At the front of a prosthetic knee, a head turns 135° inside a soft cap, and no finger may get in between. All sizes are from the knee axis. The head's nose is a cylinder of 30 mm radius, 42 mm wide; with the knee straight it reaches from level to 43° above level at the front, and bending carries it up and back. The cap's opening is 45 mm wide, with its front lip 26 mm ahead of the axis and about 20 mm above it. Below the nose, a fixed bridge fills the space inside a radius of 29.2 mm; the front wall and cap stay outside 33 mm in the middle, but 20 mm to either side they curve in, the wall to about 31.5 mm. Design the piece that moves with the head and keeps the opening shut at every angle. It carries no load but a push of a finger, gets wet, and must go in after the head is mounted. We need 1,500 a year.

Only a thin curved strip can follow the head through the space between 29.2 and 33 mm, which narrows to 31.5 mm at the sides. I cut it from 0.8 mm stainless spring steel and curl it to an inside radius of 30 mm. It lies flat on the nose, clears the bridge by 0.8 mm and stays 2.2 mm or more inside wall and cap in the middle. At its side edges only about 0.7 mm is left to the wall, so the curl must not open out.

The strip spans 132°. Its fixed end sits 32° above level on the nose, and the rest hangs below. When the knee is fully bent, the free end has risen to 35° above level, about 1 mm behind the cap's lip, and the gap between them stays under 4 mm. A much shorter strip would let a finger in there.

It is 40 mm wide, which leaves 2.5 mm at each side of the opening. Two 3.4 mm holes near the upper edge take M3 screws into the nose, where they can be reached once the strip has been swung in. They must be button heads, 1.65 mm high, which pass under the cap's lip with about 0.5 mm to spare; the 3 mm head of a cap screw would catch it. Spring steel returns to its curl after a push.

The model, in FreeCAD:

```python
"""Knee guard. The origin is the middle of its upper edge, on the outer face; the strip leaves along +Y and curls up
round the knee axis, which lies parallel to X at z = 30.8."""

import math
import FreeCAD as App
import Part
from FreeCAD import Vector


def sin(degrees):
    return math.sin(math.radians(degrees))


def cos(degrees):
    return math.cos(math.radians(degrees))


SIDES = (1, -1)
NOSE_R = 30
GUARD_WIDTH, GUARD_T, GUARD_FROM, GUARD_ARC, GUARD_SCREW_X, GUARD_SCREW_ANGLE, M3_HOLE = 40, 0.8, 148, 132, 9, 158, 3.4
KNEE = Vector(0, 0, NOSE_R + GUARD_T)
SCREW_TURN = GUARD_SCREW_ANGLE - GUARD_FROM  # from the upper edge, round the knee axis
GUARD_WAY = Vector(0, sin(SCREW_TURN), -cos(SCREW_TURN))
GUARD_SCREWS = [KNEE + GUARD_WAY * NOSE_R + Vector(s * GUARD_SCREW_X, 0, 0) for s in SIDES]


def rod(d, start, way, length):
    return Part.makeCylinder(d / 2, length, start, way)


def guard_holes():
    """The mouths and directions of the guard's screw holes, from its upper edge."""
    return [(place + GUARD_WAY * GUARD_T, GUARD_WAY * -1) for place in GUARD_SCREWS]


def leaf_bend(half, thickness, radius, angle):
    corners = [(-half, 0), (half, 0), (half, thickness), (-half, thickness), (-half, 0)]
    section = Part.Face(Part.makePolygon([Vector(x, 0, z) for x, z in corners]))
    return section.revolve(Vector(0, 0, radius + thickness), Vector(1, 0, 0), angle)


guard = leaf_bend(GUARD_WIDTH / 2, GUARD_T, NOSE_R, GUARD_ARC)
for mouth, into in guard_holes():
    guard = guard.cut(rod(M3_HOLE, mouth - into, into, 3))

result = guard
Part.show(result)
```
